Inside a robot joint, a plate has to hold down an encoder's reader and keep it in line with a bearing that steadies the turning cable tube. From the joint's axis and the reader's upper face: the bearing is 37 mm outside and 4 mm wide and starts at that face; three lips on the reader grip the plate from outside on a 71 mm circle, 1.5 mm high; three posts with M3 threads end 4 mm below that face, under holes in the reader, 31 mm out at 60°, 180° and 300°. At 240° an ear of the reader, 8 mm wide, carries its socket; it lies against the plate and reaches out past its edge. A motor plug and its leads rise past the plate and need a clear circle of 30 mm, centred 43 mm out at 90°. Leads cross the top and must be tied down there without chafing. The load is only theirs and the tube's; 450 plates are needed a year.

The reader reads truly only if the bearing's seat and the plate's edge are concentric. Both are turned, in one chucking, from 6061-T6.

The plate is 71 mm across and 5 mm thick. The bearing's seat is 37.02 mm wide and 4.1 mm deep, so a 0.9 mm lip remains above to keep the bearing in, with a 34 mm opening for the tube and leads.

Three countersunk holes meet the posts. Their screw heads lie 0.3 mm under the surface, where they can't chafe a lead. Between them, at 0°, 120° and 210°, are 4 mm holes for cable ties, also 31 mm out. Even spacing would put the last at 240°, where no tie could pass: the reader's ear would cover it from below, out past the plate's edge. At 210° it clears the ear by 9.5 mm.

The motor plug gets a milled scallop of 16 mm radius. It comes within 27 mm of the axis and leaves 8.5 mm of metal beside the bearing's seat. The turned edges are chamfered by 0.3 mm, and the plate is tumbled to break those of the scallop and the tie holes, again for the leads' sake.

The model, in build123d:

```python
"""Large cable plate."""

from functools import cache
from math import cos, radians, sin
from build123d import *

class LARGE:
    """The large joint's sizes that shape this plate."""

    tube_bearing = (30, 37, 4)  # bore, outside and width
    post_r = 31
    plate_r = post_r + 4.5


CABLE_PLATE_T = 5
POSTS = (60, 180, 300)
TIES = (0, 120, 210)  # the last keeps clear of the reader's socket ear at 240
MOTOR_LEAD = 90
PLATE_SCALLOP = (43, 16)
CLEAR = {3: 3.4, 4: 4.5, 5: 5.5, 6: 6.6, 8: 9, 10: 11}
SUNK = 0.3  # countersunk heads lie this far under their face


def outline(*corners, on=Plane.XY):
    """A face through (u, v) corners; a third number rounds that corner."""
    with BuildSketch(on) as sketch:
        Polygon(*[c[:2] for c in corners], align=None)
        for u, v, radius in (c for c in corners if len(c) > 2 and c[2]):
            fillet(sketch.vertices().sort_by_distance((u, v, 0))[0], radius)
    return sketch.sketch


def section(*corners):
    """The half section of a round piece through (r, z) corners; a third number chamfers that corner."""
    points = []
    for before, at, after in zip(corners[-1:] + corners[:-1], corners, corners[1:] + corners[:1]):
        here = Vector(*at[:2])
        points += [here + (Vector(*to[:2]) - here).normalized() * at[2] for to in (before, after)] if len(at) > 2 else [here]
    return outline(*[(p.X, p.Y) for p in points], on=Plane.XZ)


def around(radius, angles, z=0):
    return [Pos(radius * cos(radians(a)), radius * sin(radians(a)), z) for a in angles]


@cache
def cable_plate(j):
    """Holds the absolute encoder's reader down and its ring's bearing in line with it; the leads are tied to it."""
    seat, floor, r = j.tube_bearing[1] / 2 + 0.01, j.tube_bearing[2] + 0.1, j.plate_r
    with BuildPart() as part:
        revolve(section((seat, 0, 0.3), (r, 0, 0.3), (r, CABLE_PLATE_T, 0.3), (seat - 1.5, CABLE_PLATE_T, 0.3), (seat - 1.5, floor), (seat, floor)))
        with Locations(*around(j.post_r, POSTS, CABLE_PLATE_T)):
            CounterSinkHole(CLEAR[3] / 2, 1.12 * 3 + SUNK, CABLE_PLATE_T, 90)
        with Locations(*around(j.post_r, TIES, CABLE_PLATE_T)):
            Hole(2, CABLE_PLATE_T)
        if j is LARGE:
            with Locations(*around(PLATE_SCALLOP[0], [MOTOR_LEAD], CABLE_PLATE_T)):
                Hole(PLATE_SCALLOP[1], CABLE_PLATE_T)
    return part.part


result = cable_plate(LARGE)
```
